A glass lifter's yoke swings by hand about an upright axis and must lock straight ahead and at 90° to either side. Design the part that turns with it and receives the lock. It is fixed round a 70 mm square steel block centred on the axis. From the fixed jaw above, with a 0.5 mm gap, a hardened 16 mm pin drops 65 mm behind the axis and reaches 12 mm below the jaw. Fixed side plates stand 78 mm behind the axis, from 38 to 48 mm either side of the middle, and must be passed while turning. A full pane swung aside, with the whole joint tilted until its axis lies level, puts 29 kN on the pin. Outdoors; 200 a year.

The pin's pressure sets the thickness. It enters by 11.5 mm, so a 12 mm plate uses its whole reach, and 29 kN on 16 × 11.5 mm is 158 MPa, which S355 bears. The plate is laser-cut, and its index holes are drilled.

Three holes lie on the 65 mm radius, one at the rear and one at each side, for the three positions. They are 16.25 mm wide, so the pin drops in by hand with little shake.

The rear edge is a half circle of 84 mm radius. It leaves nearly 11 mm of steel outside each hole. At 38 mm from the middle it lies 75 mm behind the axis and passes the side plates by 3. The two widest corners, toward the front, are rounded to a radius of 30 mm. They reach 84.6 mm from the axis and pass the plates' nearest edge, at 86.8, by 2.2. With a radius of 10 mm they would reach 86.3 and pass by only half a millimetre. That is too little: the window's play can take 0.24 mm of it, and welded side plates stray by more than the rest, so a corner might strike and stop the yoke short of 90°.

A 70.4 mm square window fits over the block with 0.2 mm a side and is welded round. The plate closes in front of the block too, with a strip almost 15 mm wide.

The part in CadQuery (millimetres):

```python
"""Index plate."""

import cadquery as cq

WELD_GAP = 0.4
BLOCK = 70
SWIVEL_LOCK_R, SWIVEL_HOLE, INDEX_R, INDEX_T = 65, 16.25, 84, 12

plate = (
    cq.Workplane("XY")
    .moveTo(-INDEX_R, 0)
    .threePointArc((0, -INDEX_R), (INDEX_R, 0))
    .lineTo(INDEX_R, 24)
    .lineTo(BLOCK / 2 + 10, BLOCK / 2 + 15)
    .lineTo(-BLOCK / 2 - 10, BLOCK / 2 + 15)
    .lineTo(-INDEX_R, 24)
    .close()
    .extrude(INDEX_T)
)
# the widest corners, at 30, swing clear of the side plates
plate = plate.edges("|Z").filter(lambda e: abs(e.Center().y - 24) < 0.1).fillet(30)
plate = plate.edges("|Z and >Y").fillet(10)

pocket = (
    cq.Workplane("XY")
    .rect(BLOCK + WELD_GAP, BLOCK + WELD_GAP)
    .extrude(INDEX_T)
    .edges("|Z")
    .fillet(0.5)
)
holes = (
    cq.Workplane("XY")
    .pushPoints([(SWIVEL_LOCK_R, 0), (-SWIVEL_LOCK_R, 0), (0, -SWIVEL_LOCK_R)])
    .circle(SWIVEL_HOLE / 2)
    .extrude(INDEX_T)
)

result = plate.cut(pocket).cut(holes)
```
